A drone lands on water inside a guard ring that also keeps it afloat. This is the ring's right half, bonded in at both ends. Datum: ground level under the middle of the four rotors; x toward the left, y aft, z up, in mm.

- Front pocket: mouth at x -45, from y -100 to -91 and from z 6.4 to 26.1, facing right, 9.1 x 19.7 and 6.5 deep.
- Rear pocket: mouth at x -24.4, from y 84.5 to 94.7 and from z 6.4 to 24.2, facing right, 10.2 x 17.8 and 4.9 deep, open behind into a hollow with room for a longer tenon.
- Propellers: centres at x -48.5, y ±40, 70 across, with blades between z 11 and 21.
- Stay within x -112.
- A 20 N push from outside must not bring it to a blade.
- Net lift in water of 30 g at least, without any hollow that could flood.
- Wet hands must be able to hold it.
- Sun, salt and knocks. 50,000 a year.

Lift without a hollow calls for closed-cell foam. Polyurethane at 150 g/l forms its own tough skin in the mould. It is shot in as a liquid through the rear tenon, where the gate's mark is hidden.

The section is about 11 mm wide and 21 mm high, from z 4.6 to 25.2, and so covers the height of the blades. It is nearly flat inside and round outside. Some 180 mm² over 250 mm of length make 45 cm³, which weigh 7 g and lift 38 g net.

The inner face stays about 6 mm from the blade tips. I estimate that a push of 25 N would close that gap; it has to be tested. No spine is moulded in, which keeps it to one shot.

Each end steps in by about 1 mm to a tenon 6.5 mm long, which is bonded into its pocket.

31 slanted ribs, 0.4 mm proud, give wet hands a grip. One fin stands on top. The mould parts round the waist.

CAD program (FreeCAD, mm):

```python
"""Right float."""

import math
import FreeCAD as App
import Part
from FreeCAD import Vector

RING_MID_Z = 15
FLOAT_X = 45
JUNCTION_X = 24.4
CREST = [(FLOAT_X, -92.8), (59.4, -87.7), (72.7, -79.4), (83.5, -68), (90.1, -53.8), (92.5, -37), (92.6, -15), (92.6, 10), (92.2, 35), (90.1, 53.8), (84, 68.4), (73.2, 78.8), (59.7, 84.8), (43, 87.5), (JUNCTION_X, 88)]
RING = (8, 2.9, 25.2, 4.6)
FLOAT_FRONT = (8.2, 2.9, 27.2, 5.4)
FLOAT_REAR = (7.6, 4.6, 25.3, 5.4)
TENON = 6.5
RIB_FIRST, RIB_PITCH, RIBS, RIB_SLANT, RIB_Z, RIB_R = 12.6, 6.1, 31, 0.98, (9.6, 21.4), 0.6
FIN = [(18, 90.6, 99.2, -37, -8), (23, 90.3, 99.2, -33, -10.5), (27, 90.6, 98.2, -29.5, -13), (31, 91.2, 96.8, -26, -15.2), (32.9, 92, 95.6, -24, -16.8), (33.4, 93, 94.6, -22, -18.6)]  # z, x from, x to, y from, y to


def sin(degrees):
    return math.sin(math.radians(degrees))


def cos(degrees):
    return math.cos(math.radians(degrees))


def smooth(wires):
    return Part.makeLoft(wires, True, False, False, 8)


def ruled(*wires):
    return Part.makeLoft(list(wires), True, True)


def loop(points):
    """A smooth closed outline."""
    curve = Part.BSplineCurve()
    curve.interpolate(Points=[Vector(p) for p in points], PeriodicFlag=True, Parameters=[float(k) for k in range(len(points) + 1)])
    return Part.Wire([curve.toShape()])


def ring_outline(outer, inner, top, bottom):
    """The ring's section as (outward, z): round outside, nearly flat inside."""
    points = []
    for k in range(16):
        c, s = cos(22.5 * k), sin(22.5 * k)
        full = 1 if c > -1e-9 else 0.8
        points.append(((outer if c > 0 else inner) * math.copysign(abs(c) ** full, c), RING_MID_Z + (top - RING_MID_Z if s > 0 else RING_MID_Z - bottom) * math.copysign(abs(s) ** full, s)))
    return points


def less(section, inset):
    outer, inner, top, bottom = section
    return outer - 1.05 * inset, inner - 1.2 * inset, top - 1.2 * inset, bottom + 1.1 * inset


def ring_end(x, crest_y, section, inset=0.0):
    """A section of the ring that stands square to x."""
    way = math.copysign(1, crest_y)
    return loop([(x, crest_y + way * r, z) for r, z in ring_outline(*less(section, inset))])


crest_curve = Part.BSplineCurve()
crest_curve.interpolate(Points=[Vector(x, y, 0) for x, y in CREST], InitialTangent=Vector(1, 0.27, 0), FinalTangent=Vector(-1, 0, 0))
CREST_LINE = crest_curve.toShape()


def ease(t):
    t = max(0, min(1, t))
    return t ** 2 * (3 - 2 * t)


def station(run):
    """Place, outward direction and section of the float, run millimetres from its front end."""
    length = CREST_LINE.Length
    front, rear = ease((32 - run) / 40) / ease(32 / 40), ease((run - length + 24) / 18)
    u = CREST_LINE.getParameterByLength(run)
    way = CREST_LINE.tangentAt(u)
    square = max(0, 1 - run / 20)  # the end face stands square to x
    out = Vector(way.y * (1 - square), -way.x, 0)
    out.normalize()
    return CREST_LINE.valueAt(u), out, tuple(r + (f - r) * front + (b - r) * rear for r, f, b in zip(RING, FLOAT_FRONT, FLOAT_REAR))


def rib(top_run, top_z):
    """One slanted grip rib on the float's outside."""
    rings = []
    for share, sunk in ((0, 0.9), (0.07, 0.3), (0.25, 0.2), (0.5, 0.2), (0.75, 0.2), (0.93, 0.3), (1, 0.9)):
        z = top_z + (RIB_Z[0] - top_z) * share
        at, out, (outer, _, top, bottom) = station(top_run - RIB_SLANT * (RIB_Z[1] - z))
        rise = (z - RING_MID_Z) / (top - RING_MID_Z if z > RING_MID_Z else RING_MID_Z - bottom)
        centre = at + out * (outer * math.sqrt(1 - rise ** 2) - sunk) + Vector(0, 0, z)
        circle = Part.makeCircle(RIB_R)
        # the seam faces the float
        circle.Placement = App.Placement(centre, App.Rotation(Vector(0, 0, 1), math.degrees(math.atan2(-out.y, -out.x))))
        rings.append(Part.Wire([circle]))
    return smooth(rings)


def fin_level(z, x0, x1, y0, y1):
    def full(v):
        return math.copysign(abs(v) ** 0.6, v)

    return loop([((x0 + x1) / 2 + (x1 - x0) / 2 * full(cos(a)), (y0 + y1) / 2 + (y1 - y0) / 2 * full(sin(a)), z) for a in range(15, 375, 30)])


def socket_pocket(play):
    """The room for the float's front tenon."""
    return ruled(ring_end(FLOAT_X - TENON + play, CREST[0][1], FLOAT_FRONT, 1.05 + play), ring_end(FLOAT_X + 0.5, CREST[0][1], FLOAT_FRONT, 0.9 + play))


def junction_pocket(x, play):
    """The room for the float's rear tenon from x outward."""
    return ruled(*(ring_end(at, CREST[-1][1], FLOAT_REAR, 0.9 + play + 0.03 * (JUNCTION_X - at)) for at in (x, JUNCTION_X + 0.5)))


def make_left_float():
    """The +x half of the foam ring."""
    steps, length = 36, CREST_LINE.Length
    sections = []
    for k in range(steps + 1):
        at, out, section = station(length * k / steps)
        sections.append(loop([at + out * r + Vector(0, 0, z) for r, z in ring_outline(*section)]))
    foam = smooth(sections)
    foam = foam.fuse(smooth([fin_level(*row) for row in FIN]))
    runs = [RIB_FIRST + k * RIB_PITCH for k in range(RIBS)]
    foam = foam.multiFuse([rib(run, RING_MID_Z + 1 if 80 < run < 106 else RIB_Z[1]) for run in runs])  # shorter under the fin
    foam = foam.multiFuse([socket_pocket(0.03), junction_pocket(JUNCTION_X - TENON, 0.03)])
    return foam.removeSplitter()


part = make_left_float()

result = part.mirror(Vector(0, 0, 0), Vector(1, 0, 0))
Part.show(result)
```
